In the wrist, a rack turns the hand through 90° by moving 12.57 mm. This is the shaft between them; 300 a year.

Heights are from the body's underside. The rack is module 1, 20° pressure angle, with its pitch line 8 mm from the shaft's axis, centred 16 mm up. It pushes with up to 157 N. Bearings: 12 × 21 × 5 mm from 0 to 5 mm up, and 8 × 16 × 5 mm from 30 to 35 mm up. The space between them is 19 mm in diameter, and everything goes in from below.

The hand hangs on a block with a 12 mm bore, 4 to 28 mm below the underside. A set screw 16 mm down, from the front, must stop it from turning or dropping. The hand weighs about 0.5 kg, centred some 70 mm below the underside. It carries another 0.5 kg, 171 mm below the underside, and is jerked sideways at 15 m/s².

A pitch line at 8 mm means 16 teeth of module 1, cut in one piece with the shaft. The tips are 18 mm across and pass up the 19 mm space.

I turn it from 42CrMo4, then hob the teeth. The necks beside them are 13.4 and 10 mm, both under the 13.5 mm root, so the hob runs out freely. The same necks are the shoulders for the two inner rings. The journals are ground to 12.005 and 8.004 mm (k5), for a light press.

The teeth are 14 mm wide. Bending in a tooth is about 157 / (14 × 1 × 0.3) = 37 MPa. The flanks press on a steel rack with about 0.418 × √(167 × 200,000 / (14 × 2.7)) = 390 MPa. Quenched and tempered 42CrMo4 stands some 700 MPa, so they get no further hardening and are only oiled.

Below the bearing the shaft is 11.98 mm and enters the block by 22 mm. A flat 1 mm deep and 10 long faces the set screw. It takes the torque, and its ends keep the hand from dropping off if the screw slackens. The jerked load and the hand's own mass bend the shaft by only 7.5 N × 0.17 m + 7.5 N × 0.07 m = 1.8 N m.

The part in CadQuery (millimetres):

```python
"""Pinion shaft, as it stands in the wrist: the body's underside is at z = -47, and the front is toward -y."""

import math
import cadquery as cq


def polar(radius, angle):
    return radius * math.cos(math.radians(angle)), radius * math.sin(math.radians(angle))


MODULE, BACKLASH, PRESSURE_ANGLE = 1, 0.08, 20  # of the rack and this pinion
PINION_TEETH = 16
PINION_Z = (-38, -24)
UPPER_SEAT = -17
PINION_PROFILE = [(0, -73), (11, -73), (11.98, -72.5), (11.98, -48), (12.005, -47.5), (12.005, -42), (13.4, -42), (13.4, PINION_Z[0]), (10, PINION_Z[0]),
                  (10, UPPER_SEAT), (8.004, UPPER_SEAT), (8.004, -13), (7, -12.5), (0, -12.5)]  # (diameter, station)
PINION_FLAT = (5, -68, -58)


def gear_outline(workplane, teeth, module, backlash):
    """Involute spur teeth, with a tooth on +x."""
    pitch, pressure = module * teeth / 2, math.radians(PRESSURE_ANGLE)
    base, root, tip = pitch * math.cos(pressure), pitch - 1.25 * module, pitch + module
    involute = lambda angle: math.tan(angle) - angle
    half = lambda r: math.degrees((math.pi * module / 2 - backlash) / (2 * pitch) + involute(pressure) - involute(math.acos(min(base / r, 1))))
    radii = [base + (tip - base) * k / 4 for k in range(5)]
    sketch = workplane.moveTo(*polar(root, -half(base)))
    for k in range(teeth):
        middle, following = k * 360 / teeth, (k + 1) * 360 / teeth
        sketch = (
            sketch.lineTo(*polar(base, middle - half(base)))
            .spline([polar(r, middle - half(r)) for r in radii[1:]], includeCurrent=True)
            .threePointArc(polar(tip, middle), polar(tip, middle + half(tip)))
            .spline([polar(r, middle + half(r)) for r in radii[-2::-1]], includeCurrent=True)
            .lineTo(*polar(root, middle + half(base)))
            .threePointArc(polar(root, (middle + following) / 2), polar(root, following - half(base)))
        )
    return sketch.close()


flat, low, high = PINION_FLAT
shaft = (
    cq.Workplane("XZ")
    .polyline([(d / 2, s) for d, s in PINION_PROFILE])
    .close()
    .revolve(360, (0, 0, 0), (0, 1, 0))
)
pinion = gear_outline(
    cq.Workplane("XY", origin=(0, 0, PINION_Z[0])), PINION_TEETH, MODULE, BACKLASH
).extrude(PINION_Z[1] - PINION_Z[0])
shaft = shaft.union(pinion)
shaft = shaft.cut(
    cq.Workplane("XY", origin=(-8, -8, low)).box(16, 8 - flat, high - low, centered=False)
)

result = shaft
```
